Inside a C13 mains connector, each of the three pins of the mating plug needs a contact that grips it, carries 10 A and is fixed to the cord's conductor. That makes 3,000,000 a year.

Take the pin's axis as the centre and the connector's face as zero. The pin is 2 mm wide and 4 mm high, comes through a 2.5 × 5 mm slot, and ends 12 mm behind the face, or 15 mm for earth. Pulling it out should take 3.3 to 17 N.

The contact lies in a pocket from 5.1 to 21.9 mm, 3.5 mm wide, from 2.5 mm below the axis to 3.3 mm above. Up to 10 mm back, the part lower than 0.5 mm below the axis is 4.5 mm wide. Above +2.5 mm the pocket only begins at 8.3 mm; that step holds the contact on withdrawal. A stop at 16 mm, up to +1.2 mm, takes the push.

The 18 AWG stranded conductor (0.82 mm²) arrives from behind at +2.5 mm. Expect up to 70 °C.

One strip can be spring, conductor and crimp, so I stamp the contact in a progressive die from 0.4 mm hard phosphor bronze and nickel plate it.

It is a channel, 3 mm wide, hanging from a flat spine above the pin. Its jaws end in leaves 1.55 mm apart, so a 2 mm pin spreads each by about 0.23 mm. The leaves are only 1.4 mm high and grip near the pin's lower edge, far from the spine, so the whole channel flexes.

I estimate 12 N per leaf, which gives 2 × 12 × 0.17 = 4 N to 2 × 12 × 0.45 = 11 N of pull, and up to 515 MPa, at the spine's front corner, against a yield of about 550. Both need testing. The leaves flare to a 2.8 mm mouth, wider than the slot.

The spine's front edge bears on the pocket's step, and the jaws' rear edges on the stop. The channel's bends have a 0.8 mm inside radius, twice the thickness. Behind a short neck, 4.8 mm of strip forms an open barrel that curls around the strands to 2.2 × 1.45 mm.

The model, in CadQuery:

```python
"""Contact."""

from math import cos, radians, sin
import cadquery as cq

BARREL_L = 3.2
STRIP_T, BEND_R, SPINE_FLAT, SPINE_Z = 0.4, 0.8, 0.6, 2.8
CHANNEL_Y, CHANNEL_END, NECK_L, JAW_H = 8.5, 15.8, 1.7, 4.3
LEAF_W, LEAF_Y, LEAF_L, LEAF_ANGLE, KNEE_H, KNEE_R = 1.4, 8.2, 1.4, 21, 1.2, 1.2
FLARE_L, FLARE_ANGLE, LEAF_R = 1.35, 35, 1.2  # the mouth is 2.8 wide, behind a slot of 2.5
NECK_H = 0.1
CRIMP_R, CRIMP_SIDE, CURL_R = 0.4, 0.1, 0.14  # crimped to 2.2 x 1.45, it squeezes the copper by 16%
JAW_TOP, CONTACT_BARREL_Y = SPINE_Z - BEND_R, CHANNEL_END + NECK_L
BAY_W = 4.7


def across(y):
    """The plane across the contact at y; its normal points to the connector's face."""
    return cq.Workplane("XZ", origin=(0, y, 0))


def trough(y, r, wing):
    """The contact's strip in section: a flat spine, each side bent down, and a wing."""
    outer = r + STRIP_T
    return (
        across(y)
        .moveTo(-SPINE_FLAT / 2, SPINE_Z + STRIP_T)
        .hLine(SPINE_FLAT)
        .tangentArcPoint((outer, -outer))
        .vLine(-wing)
        .hLine(-STRIP_T)
        .vLine(wing)
        .tangentArcPoint((-r, r))
        .hLine(-SPINE_FLAT)
        .tangentArcPoint((-r, -r))
        .vLine(-wing)
        .hLine(-STRIP_T)
        .vLine(wing)
        .tangentArcPoint((outer, outer))
        .close()
    )


def jaw_line():
    """The middle line of a jaw: the end that bears on the pocket's stop, and its leaf's root, pinch and tip."""
    x = SPINE_FLAT / 2 + BEND_R + STRIP_T / 2
    leaf, flare = radians(LEAF_ANGLE), radians(FLARE_ANGLE)
    pinch = (x - LEAF_L * sin(leaf), LEAF_Y - LEAF_L * cos(leaf))
    tip = (pinch[0] + FLARE_L * sin(flare), pinch[1] - FLARE_L * cos(flare))
    return [(x, CHANNEL_END), (x, LEAF_Y), pinch, tip]


def jaw_side(offset):
    """The corners of a jaw's side, at an offset from its middle line."""
    angles = [0, 0, -LEAF_ANGLE, FLARE_ANGLE, FLARE_ANGLE]
    points = []
    for (x, y), a, b in zip(jaw_line(), angles, angles[1:]):
        reach, middle = offset / cos(radians(b - a) / 2), radians(a + b) / 2
        points.append((x + reach * cos(middle), y + reach * sin(middle)))
    return points


def make_jaw():
    """The jaw on the +x side, bent at its leaf's root and pinch."""
    outer, inner = jaw_side(STRIP_T / 2), jaw_side(-STRIP_T / 2)

    def corner(point):
        return cq.selectors.NearestToPointSelector((*point, JAW_TOP - JAW_H / 2))

    return (
        cq.Workplane("XY", origin=(0, 0, JAW_TOP))
        .polyline(outer + inner[::-1])
        .close()
        .extrude(-JAW_H)
        .edges(corner(inner[1]) + corner(outer[2]))
        .fillet(LEAF_R)
        .edges(corner(outer[1]) + corner(inner[2]))
        .fillet(LEAF_R + STRIP_T)
    )


def make_curl():
    """The curl that the crimp rolls the wing on the +x side into."""
    x = SPINE_FLAT / 2 + CRIMP_R - CURL_R
    z = SPINE_Z - CRIMP_R - CRIMP_SIDE
    outer = CURL_R + STRIP_T
    return (
        across(CONTACT_BARREL_Y)
        .moveTo(x + outer, z)
        .threePointArc((x, z - outer), (x - outer, z))
        .hLine(STRIP_T)
        .threePointArc((x, z - CURL_R), (x + CURL_R, z))
        .close()
        .extrude(-BARREL_L)
    )


def make_contact():
    """A sprung channel whose two jaws end in flared leaves, a neck, and a crimped barrel; the pin lies on the y axis."""
    leaf_top, knee_y = JAW_TOP - JAW_H + LEAF_W, jaw_line()[2][1]
    jaws = make_jaw().mirror("YZ", union=True)
    # the leaves grip far from the spine, so that the whole channel springs
    relief = (
        cq.Workplane("YZ", origin=(-BAY_W / 2, 0, 0))
        .polyline([(0, leaf_top), (knee_y, leaf_top), (CHANNEL_Y, leaf_top + KNEE_H), (CHANNEL_Y, SPINE_Z), (0, SPINE_Z)])
        .close()
        .extrude(BAY_W)
        .edges(cq.selectors.NearestToPointSelector((0, CHANNEL_Y, leaf_top + KNEE_H)))
        .fillet(KNEE_R)
    )
    neck = trough(CHANNEL_END, BEND_R, NECK_H)
    neck_end = trough(CONTACT_BARREL_Y, CRIMP_R, NECK_H + radians(90) * (BEND_R - CRIMP_R))
    taper = cq.Workplane(obj=cq.Solid.makeLoft([neck.val(), neck_end.val()]))
    barrel = (
        trough(CONTACT_BARREL_Y, CRIMP_R, CRIMP_SIDE)
        .extrude(-BARREL_L)
        .union(make_curl().mirror("YZ", union=True))
    )
    return (
        jaws.cut(relief)
        .union(neck.extrude(CHANNEL_END - CHANNEL_Y))
        .union(taper)
        .union(barrel)
    )


result = make_contact()
```
